The upper deck of a racing quadcopter, 50 a year. Datum: craft centre, x forward, deck underside.

- M3 standoffs below at x = -67, -30, 30, 64, y = ±23.
- Upright plates below: 3 mm thick from x = -22, tabs at y = ±8; 2.4 mm from x = 64, tabs at y = ±12. Tabs are 6 mm wide, 2.5 mm long.
- Action camera's case, 22.4 x 63.2 x 44.8 mm, leaning back 12°, lower rear edge at x = 55, z = 6.5. Foam pads at y = ±13, 14 x 8 x 2 mm when squeezed, press it up. Its clip has a 12 mm foot at z = 3, with M3 screws from below at x = 63 and 74.
- SMA antenna socket at x = -34: 7 mm cube, cable leaving left.
- Video transmitter, 56 x 24 mm, at (10, 7.5). Its four leads come up through the deck near x = 45, y = 1 to 11.
- Buzzer, 12 mm across, at (-27, -33), z = 12.
- Battery keeper's 4 mm peg at (-67, -14).
- Battery, 34 mm wide, from x = -94 to -24, the last 21 mm of it behind the deck's rear edge at x = -73. Foam presses it against the deck's underside: nothing may stand out below there.

The camera pulls with 18 N in a crash. Cars reach 60 °C.

So many mounts at odd heights and angles favour one printed piece over a cut plate with brackets; ABS takes the heat. The deck is 154 x 55 x 3 mm.

At the front a wedge rises at 12° and stops 0.4 mm short of the camera's case, so the foam carries it. Pockets locate the pads. A 12.4 mm channel through the wedge, with a lug on each side, keeps the clip's foot from turning on its two sunk screws.

The antenna stands on a hollow mast, 11 mm high, whose 2.4 mm roof clamps the socket. The cable leaves through a 4 mm slot, which also stops the socket from turning. A support under that roof keeps its underside flat in printing.

The buzzer's saddle leans out from the deck's edge at 45°, which prints unaided and leaves the screw beside it free. A 4.4 mm hole takes the keeper's peg, and slots take the ties for transmitter and wires.

The model, in CadQuery:

```python
"""Top deck. With the wedge that tilts the action camera, the antenna's mast and the buzzer's saddle."""

import math
import cadquery as cq

M3_HOLE = 3.3
M3_HEAD = 6.2
M3_SINK = 6.72
WASHER_T = 0.5
BASE_Z = 21.6
BASE_H = 9.4
TIE_SLOT = (3.2, 1.6)
BASE_TOP = BASE_Z + BASE_H
DAMPER_GAP = 9
DECK_T = 3
POST_H = 25
DECK_Z = BASE_TOP + DAMPER_GAP
DECK_TOP = DECK_Z + DECK_T
ROOF_Z = DECK_TOP + POST_H
ROOF_TOP = ROOF_Z + DECK_T
DECK_REAR = -73
ROOF_FRONT, ROOF_HALF, DECK_CORNER = 81, 27.5, 5
POST_Y, POST_REAR, POST_MID, POST_FRONT = 23, -67, 30, 64
POSTS = [(x, y) for x in (POST_REAR, -POST_MID, POST_MID, POST_FRONT) for y in (-POST_Y, POST_Y)]
KEEPER_PEG, KEEPER_PEG_Y = (4, 1.2), -14    # drops into the top deck and locks the keeper shut
BATTERY_FRONT = -24
BUMPER_SET = 2
STOP_T = 3
STOP_TAB_Y = 8
STOP_X = BATTERY_FRONT + BUMPER_SET
DECK_TAB = 6
TAB_PLAY = 0.3
TILT = 12
CAMERA = (21.2, 60.4, 42)           # action camera of the Xiaomi Yi size
CASE_WALL = 1.2
CASE_PLAY = 0.2
CASE_D = CAMERA[0] + CASE_WALL
CASE_H = CAMERA[2] + 2 * (CASE_WALL + CASE_PLAY)
CASE_X, CASE_RISE = 55, 3.5         # the case's lower rear edge, above the top deck
CLIP_HALF = 6
LUG = (3, 4, 6)                     # ahead of the wedge, on each side of the clip's foot
CLIP_PLAY = 0.4
CUSHION, CUSHION_Y, CUSHION_SET = (14, 8, 3), 13, 2     # foam, squeezed to 2: it lifts the case against the clip
CLIP_SCREWS = (63, 74)
PILOT_PLATE_X = 64
PILOT_PLATE_T = 2.4
PILOT_TAB_Y = 12
VTX, VTX_AT, VTX_TIE_X = (56, 24, 8), (10, 7.5), -2
ANTENNA_X, MAST, MAST_H = -34, (18, 14.4), 11       # the mast's foot and top
MAST_BORE, MAST_ROOF, PIGTAIL_SLOT = 10.8, 2.4, 4
SMA_HOLE = 6.6
MAST_TOP = ROOF_TOP + MAST_H
SOCKET_Z = MAST_TOP - MAST_ROOF - WASHER_T
BUZZER_D, BUZZER_L, BUZZER_X, BUZZER_Y, BUZZER_Z = 12, 8.5, -27, -33, 80
EDGE_TIE_SPAN = 5                   # from a deck's edge to the slot of a tie
ROOF_TIES = (-14, 9, 38)
VIDEO_SLOT_X = 46
ON_BED = (True, True, False)


def polar(r, angle):
    return r * math.cos(math.radians(angle)), r * math.sin(math.radians(angle))


def leaning(forward, up):
    """A point of the tilted camera case, as x and z from the top deck under its rear edge."""
    cos, sin = polar(1, TILT)
    return forward * cos - up * sin, CASE_RISE + forward * sin + up * cos


def deck_openings(half, ties):
    """Holes for the standoffs, slots for ties, for the pilot camera's plate and for the battery's stop."""
    openings = (
        cq.Workplane("XY")
        .pushPoints(POSTS)
        .circle(M3_HOLE / 2)
        .pushPoints([(x, -half + EDGE_TIE_SPAN + 0.8) for x in ties])
        .rect(*TIE_SLOT)
    )
    for x, thick, y in ((PILOT_PLATE_X, PILOT_PLATE_T, PILOT_TAB_Y), (STOP_X, STOP_T, STOP_TAB_Y)):
        openings = (
            openings
            .pushPoints([(x + thick / 2, y), (x + thick / 2, -y)])
            .rect(thick + TAB_PLAY, DECK_TAB + TAB_PLAY)
        )
    return openings.extrude(DECK_T)


part = (
    cq.Workplane("XY", origin=(DECK_REAR, 0, 0))
    .box(ROOF_FRONT - DECK_REAR, 2 * ROOF_HALF, DECK_T, centered=(False, True, False))
    .edges("|Z")
    .fillet(DECK_CORNER)
    .faces(">Z")
    .edges()
    .chamfer(0.5)
)

nose = leaning(CASE_D, -CLIP_PLAY)
wedge = (
    cq.Workplane("XZ", origin=(CASE_X, 0, DECK_T))
    .polyline([(0, 0), (nose[0], 0), nose, (0, CASE_RISE - CLIP_PLAY)])
    .close()
    .extrude(ROOF_HALF - 0.5, both=True)
)
lug_round = LUG[0] - 0.2
lugs = (
    cq.Workplane("XZ", origin=(CASE_X + nose[0], 0, DECK_T))
    .moveTo(-1, 0)
    .lineTo(LUG[0], 0)
    .lineTo(LUG[0], LUG[2] - lug_round)
    .tangentArcPoint((LUG[0] - lug_round, LUG[2]), relative=False)
    .lineTo(-1, LUG[2])
    .close()
    .extrude(CLIP_HALF + LUG[1], both=True)
)
part = part.union(wedge).union(lugs)

cos, sin = polar(1, TILT)
case_plane = cq.Plane(origin=(CASE_X, 0, DECK_T + CASE_RISE), xDir=(cos, 0, sin), normal=(-sin, 0, cos))
cushions = (
    cq.Workplane(case_plane)
    .pushPoints([(CASE_D / 2, y, -CUSHION_SET) for y in (CUSHION_Y, -CUSHION_Y)])
    .box(CUSHION[0] + 1, CUSHION[1] + 1, CUSHION_SET if CUSHION[2] < CUSHION_SET else CUSHION[2], centered=ON_BED)
)
clip_channel = (
    cq.Workplane("XY", origin=(CASE_X, 0, DECK_T))
    .box(2 * (ROOF_FRONT - CASE_X), 2 * CLIP_HALF + 0.4, CASE_H, centered=ON_BED)
)
screw_heads = (
    cq.Workplane("XY", origin=(0, 0, DECK_T))
    .pushPoints([(x, y) for x, y in POSTS if x == POST_FRONT])
    .circle(M3_HEAD / 2)
    .extrude(CASE_H)
)
part = part.cut(cushions).cut(clip_channel).cut(screw_heads)

mast = cq.Solid.makeCone(MAST[0] / 2, MAST[1] / 2, MAST_H, pnt=cq.Vector(ANTENNA_X, 0, DECK_T))
part = part.union(cq.Workplane(obj=mast))
# the socket's washer bears on the whole of the mast's roof; the pigtail's slot keeps the socket from turning
antenna = cq.Workplane("XY", origin=(ANTENNA_X, 0, 0))
part = (
    part
    .cut(antenna.circle(MAST_BORE / 2).extrude(DECK_T + MAST_H - MAST_ROOF))
    .cut(cq.Workplane("XY", origin=(ANTENNA_X, 0, 0)).circle(SMA_HOLE / 2).extrude(DECK_T + MAST_H))
    .cut(
        cq.Workplane("XY", origin=(ANTENNA_X, MAST[0] / 4 + 1, 0))
        .box(PIGTAIL_SLOT, MAST[0] / 2, SOCKET_Z - ROOF_Z - 1, centered=ON_BED)
    )
)

# the buzzer's saddle leans out from the edge and leaves the screw beside it free
lean = -BUZZER_Y - ROOF_HALF
buzzer = (
    cq.Workplane("YZ", origin=(BUZZER_X, 0, 0))
    .moveTo(BUZZER_Y, BUZZER_Z - ROOF_Z)
    .circle(BUZZER_D / 2 + 0.03)
    .extrude(BUZZER_L, both=True)
)
saddle = (
    cq.Workplane("YZ", origin=(BUZZER_X, 0, 0))
    .polyline([(1 - ROOF_HALF, 0), (-ROOF_HALF, 0), (BUZZER_Y, lean), (BUZZER_Y, lean + 4), (1 - ROOF_HALF, lean + 4)])
    .close()
    .extrude(BUZZER_L / 2 - 1, both=True)
    .cut(buzzer)
)
part = part.union(saddle)

keeper_and_ties = (
    cq.Workplane("XY")
    .pushPoints([(POST_REAR, KEEPER_PEG_Y)])
    .circle(KEEPER_PEG[0] / 2 + 0.2)
    .pushPoints([(VTX_TIE_X, VTX_AT[1] - VTX[1] / 2 - 0.7), (VTX_TIE_X, VTX_AT[1] + VTX[1] / 2 + 0.7)])
    .rect(*TIE_SLOT)
    .extrude(DECK_T)
)
video_slot = (
    cq.Workplane("XY", origin=(VIDEO_SLOT_X, VTX_AT[1] - 3, 0))
    .box(5, 17, DECK_T, centered=ON_BED)
    .edges("|Z")
    .fillet(2)
)
vtx_openings = (        # under the transmitter
    cq.Workplane("XY")
    .pushPoints([(VTX_AT[0] - 12, VTX_AT[1]), (VTX_AT[0] + 12, VTX_AT[1])])
    .box(17, 12, DECK_T, centered=ON_BED)
    .edges("|Z")
    .fillet(4)
)
part = (
    part
    .cut(deck_openings(ROOF_HALF, ROOF_TIES))
    .cut(keeper_and_ties)
    .cut(video_slot)
    .cut(vtx_openings)
)

# sunk screws for the clip
result = (
    part
    .faces("<Z")
    .workplane(origin=(0, 0, 0))
    .pushPoints([(x, 0) for x in CLIP_SCREWS])
    .cskHole(M3_HOLE, M3_SINK, 90, depth=DECK_T)
)
```
